When the drone is carried or loaded, its motors hit things first. Please design a guard for the outer side of one motor, covering about 140° centred on the arm's direction.

Heights are from the arm's axis, radii from the motor's. The fixed housing is 36 mm in radius at height 0 and 35.5 mm at its top, height 14. Its underside is at -18, with two M3 threads at radius 30, 35° to each side of the arm's direction. Above the housing a 71 mm bell spins, from 16.5 to 43, and draws cooling air through the gap below it. The propeller sweeps everything above 42. Keep the middle of the underside free to a radius of 23 mm for a nozzle hanger.

Count on a 25 N push inward at the top edge. It lives in sun, spray and wash water. Yearly need: 3,600.

A closed shell would choke the motor's air, so the guard is an open cage. PA6-GF30 is stiff and tough enough in thin bars, and one injection moulding makes hoops, posts and feet together.

The top hoop runs at radius 48 and height 31, outside the bell and below the propeller. Five posts, 35° apart, carry it from a lower hoop at radius 41. Spokes join that to an inner hoop at radius 25, and two bosses take the screws.

Each post has a web toward the housing that stops about half a millimetre short of it near height 0. A knock closes that gap and leans on the casting, which relieves the two screws of much of its leverage. They still keep the foot from kicking outward: 25 N at the top edge, 34 mm above that contact, loads them 18 mm below it with up to 25 x 34 / 18 = 47 N sideways, which two M3 screws hold easily. Above the web a post stands free for 20.5 mm to the top edge. If one post took all 25 N, its 5.6 x 4.6 mm diamond section would see about 85 MPa.

The bars are widest at their middles, so the two mould halves part there and both release.

CAD program (build123d, mm):

```python
"""Motor guard. Three hoops, joined by spokes below and by leaning posts, whose webs lead a knock into the drum."""

import math
from build123d import *

CLEAR = {3: 3.4, 4: 4.5, 5: 5.5}
DRUM_R = 36
DECK_Z = 14
CASE_Z = -18
GUARD_SCREW_R, GUARD_STEP = 30, 35
GUARD_TOP_R, GUARD_TOP_Z, GUARD_LOW_R, GUARD_BAR, GUARD_T = 48, 31, 41, 4, 3
UP, DOWN = (0, 0, 1), (0, 0, -1)
BASE = (Align.CENTER, Align.CENTER, Align.MIN)


def sin(degrees):
    return math.sin(math.radians(degrees))


def cos(degrees):
    return math.cos(math.radians(degrees))


def polar(r, angle):
    return r * cos(angle), r * sin(angle)


def outline(points, plane=Plane.XY, radius=0, inset=0):
    """A sketch through points; a third number rounds that corner."""
    with BuildSketch(plane) as sketch:
        add(Face(Wire.make_polygon([(p[0], p[1], 0) for p in points])))
        if inset:
            offset(amount=-inset, kind=Kind.INTERSECTION)
        if radius:
            fillet(sketch.vertices(), radius)
        for x, y, r in (p for p in points if len(p) == 3):
            fillet(sketch.vertices().sort_by_distance((x, y, 0))[0], r)
    return sketch.sketch


def turned(profile, mode=Mode.ADD, at=(0, 0, 0), along=UP):
    """Revolves (radius, height) points about an axis."""
    side = Plane(at, z_dir=along).x_dir
    revolve(outline(profile, Plane(at, x_dir=side, z_dir=side.cross(Vector(along)))), Axis(at, along), mode=mode)


def rod(at, along, d, length, mode=Mode.ADD):
    with Locations(Plane(at, z_dir=along)):
        Cylinder(d / 2, length, align=BASE, mode=mode)


def hole(at, along, d, depth):
    rod(at, along, d, depth, Mode.SUBTRACT)


def sector(profile, angle, span, mode=Mode.ADD):
    """Revolves (radius, height) points about z through span, centred on angle."""
    side = Vector(*polar(1, angle - span / 2), 0)
    revolve(outline(profile, Plane((0, 0, 0), x_dir=side, z_dir=side.cross(Vector(UP)))), Axis.Z, span, mode=mode)


GUARD_SCREWS = [polar(GUARD_SCREW_R, a) for a in (-GUARD_STEP, GUARD_STEP)]
GUARD_ANGLES = [k * GUARD_STEP for k in range(-2, 3)]
GUARD_LOW_Z = CASE_Z - GUARD_T / 2


def lozenge(r, z, w, h):
    """A bar's section, widest at its middle."""
    return [(r - w / 2, z), (r - w / 2 + 0.3, z - h / 2), (r + w / 2 - 0.3, z - h / 2), (r + w / 2, z), (r + w / 2 - 0.3, z + h / 2), (r - w / 2 + 0.3, z + h / 2)]


GUARD_FOOT_R, GUARD_HEAD_R = GUARD_LOW_R + GUARD_T / 2, GUARD_TOP_R - GUARD_BAR / 2

with BuildPart() as guard:
    for r, z, w, h, past in ((GUARD_TOP_R, GUARD_TOP_Z, GUARD_BAR, 6, 7), (GUARD_LOW_R, GUARD_LOW_Z, GUARD_T, GUARD_T, 8), (25, GUARD_LOW_Z, GUARD_BAR, GUARD_T, 8)):
        sector(lozenge(r, z, w, h), 0, 4 * GUARD_STEP + past)
    for angle in GUARD_ANGLES:
        out, side = (*polar(1, angle), 0), (*polar(1, angle + 90), 0)
        ends = [Plane((*polar(r, angle), z), x_dir=out) for r, z in ((GUARD_FOOT_R, GUARD_LOW_Z), (GUARD_HEAD_R, GUARD_TOP_Z))]
        loft([outline([(2.8, 0), (0, 2.3), (-2.8, 0), (0, -2.3)], end) for end in ends], ruled=True)
        webs = ((GUARD_LOW_Z, GUARD_FOOT_R - 0.5, DRUM_R + 0.2, 1.3), (DECK_Z - 0.5, GUARD_HEAD_R - 2, DRUM_R + 0.6, 0.9))
        loft([outline([(r0, -w), (r1, -w), (r1, w), (r0, w)], Plane((0, 0, z), x_dir=out)) for z, r1, r0, w in webs], ruled=True)
        extrude(outline(lozenge(0, 0, GUARD_BAR, GUARD_T), Plane((*polar(25, angle), GUARD_LOW_Z), x_dir=side, z_dir=out)), GUARD_LOW_R - 25, dir=out)
    for x, y in GUARD_SCREWS:
        turned([(0, -GUARD_T / 2), (4, -GUARD_T / 2), (4.3, 0), (4, GUARD_T / 2), (0, GUARD_T / 2)], at=(x, y, GUARD_LOW_Z))
        hole((x, y, CASE_Z), DOWN, CLEAR[3], GUARD_T)

result = guard.part
```
